- Joins the end of a chassis cross member to a track unit on a tracked slope mower, so that the track unit can be taken off.
- Datum: centre of the cross member's end; x lengthwise, z up.
- Cross member: steel box section, 120 mm along x and 60 mm high, welded construction.
- Track unit: flat 16 mm steel plate with four tapped M12 holes at x = ±81, z = -14 and +64. The screws go in from the chassis side.
- Worst load: the whole machine on one track, shared by two joints. That is 7 kN upward, 113 mm outboard of the joint face.
- Room: nothing lower than z = -50, the belly line.
- Mud, water and stones.
- 600 a year.

The load makes a moment of 7 kN × 113 mm = 790 N m, which opens the joint at the bottom. Taken from the flange's top edge, the two lower screws stand 104 mm away and see 3.8 kN each, little for an M12.

The plate matters more. Those screws sit 21 mm outside the box, so each bends the flange with 80 N m. Over a strip 42 mm wide, 12 mm plate sees about 80 MPa, which S355 carries easily. 12 mm also leaves 13 mm of an M12 × 25 in the tapped plate, without coming through its 16.

The flange is 204 × 130 mm, from z = -40 to +90. It reaches up instead of down because of the belly line. The four holes are 13.5 mm, which allows for a welded chassis, and the corners are rounded to 12 mm. It is a flat laser-cut blank, powder coated.

The model, in CadQuery:

```python
"""Cross flange, drawn lying flat: x lengthwise, y up from the ground, thickness along z. The centre of the cross member's end is at x = 0, y = 172."""

import cadquery as cq

CLEAR = {4: 4.5, 6: 6.6, 8: 9, 10: 11, 12: 13.5, 14: 15.5, 16: 17.5, 20: 22}  # clearance holes
FLANGE_T, FLANGE_Z = 12, (132, 262)
FLANGE_BOLTS = [(u, z) for u in (-81, 81) for z in (158, 236)]

result = (
    cq.Workplane("XY")
    .center(0, sum(FLANGE_Z) / 2)
    .rect(204, FLANGE_Z[1] - FLANGE_Z[0])
    .extrude(FLANGE_T)
    .edges("|Z")
    .fillet(12)
    .cut(cq.Workplane("XY").pushPoints(FLANGE_BOLTS).circle(CLEAR[12] / 2).extrude(FLANGE_T))
)
```
